On the ground, insects and rain must stay out of the drone's airspeed probe, and nobody may forget to take the cover off before flight.

The probe is a 6 mm tube with a slightly tapered tip, and 130 mm of it stands out of the nose. Measured from the tip, the pressure inlet is at 0 and four side holes lie at 24 mm. The cover should go on and come off by hand in one straight pull, stay put in wind, and not scratch or bend the tube. A red cloth streamer, 1 mm thick, is to be sewn to it near the front end, hanging down.

It lives outdoors and gets used before and after every flight. One per aircraft, 100 a year.

A plain cap would either fall off or need force, so I let the mouth spring. The cover is a closed tube, 9 mm outside and 60 mm long, in sintered PA12, which bends without cracking.

The bore is 6.5 mm for most of its depth and slides freely over the probe. Near the mouth it narrows to 5.4 mm for 4 mm of length, so it grips the 6 mm tube. A slit 1 mm wide runs 27 mm back from the mouth through both walls and makes two fingers. The tube is too wide to bed in the narrow bore and bears on the fingers' edges beside the slit, so each bends out about 0.9 mm over about 23 mm. The edges lie 2.2 mm from the finger's neutral axis, which gives a strain of 3 x 2.2 x 0.9 / 23² = 1.1%. PA12 takes that too, so it can be used again and again. The mouth flares to 7.2 mm to find the tip.

The fingers reach 55 mm along the probe, past the side holes at 24 mm, but a bare slit would let rain into them. It would be open to the sky from 28 mm back, and water that falls in creeps along the 0.25 mm gap round the probe to the holes, 4 mm ahead. So a hood without a slit, 13 mm inside and 15 mm outside, covers the fingers from 25 to 62 mm. It is joined to the tube all round over its first 3 mm and open only at the back. The fingers' ends swing out about 1.2 mm and have 2 mm of room. The hood stands 7 mm past the mouth: rain that slants in from behind at 45° meets the probe 3.5 mm inside the hood, still 3.5 mm short of the mouth. A tab 2 mm thick hangs below the closed end, with four 1.6 mm holes for sewing on the streamer.

The part in FreeCAD (millimetres):

```python
"""Pitot cover. Its slit mouth grips the tube under a hood that keeps rain out; the streamer is sewn to its tab."""

import FreeCAD as App
import Part
from FreeCAD import Vector


def block(x0, x1, y0, y1, z0, z1):
    return Part.makeBox(x1 - x0, y1 - y0, z1 - z0, Vector(x0, y0, z0))


def rod(d, a, b):
    way = Vector(*b) - Vector(*a)
    return Part.makeCylinder(d / 2, way.Length, Vector(*a), way)


def spanwise(d, x, z, y0=0, y1=500):
    return rod(d, (x, y0, z), (x, y1, z))


cover = rod(9, (-5, 0, 0), (55, 0, 0)).fuse(block(-5, 9, 0, 2, -20, -2))
hood = rod(15, (25, 0, 0), (62, 0, 0)).cut(rod(13, (28, 0, 0), (62, 0, 0)))  # hood, clear of the fingers
cover = cover.fuse(hood).removeSplitter()

# bore, with a lip that narrows to 5.4 and flares at the mouth
along = Vector(1, 0, 0)
bore = [
    rod(6.5, (0, 0, 0), (47, 0, 0)),
    Part.makeCone(3.25, 2.7, 2, Vector(47, 0, 0), along),
    rod(5.4, (49, 0, 0), (53, 0, 0)),
    Part.makeCone(2.7, 3.6, 2, Vector(53, 0, 0), along),
]
for tool in bore + [block(28, 56, -0.5, 0.5, -5, 5)]:
    cover = cover.cut(tool)

for x in (-1.5, 4.5):
    for z in (-16.5, -11.5):
        cover = cover.cut(spanwise(1.6, x, z, -1, 3))

result = cover.removeSplitter()
Part.show(result)
```
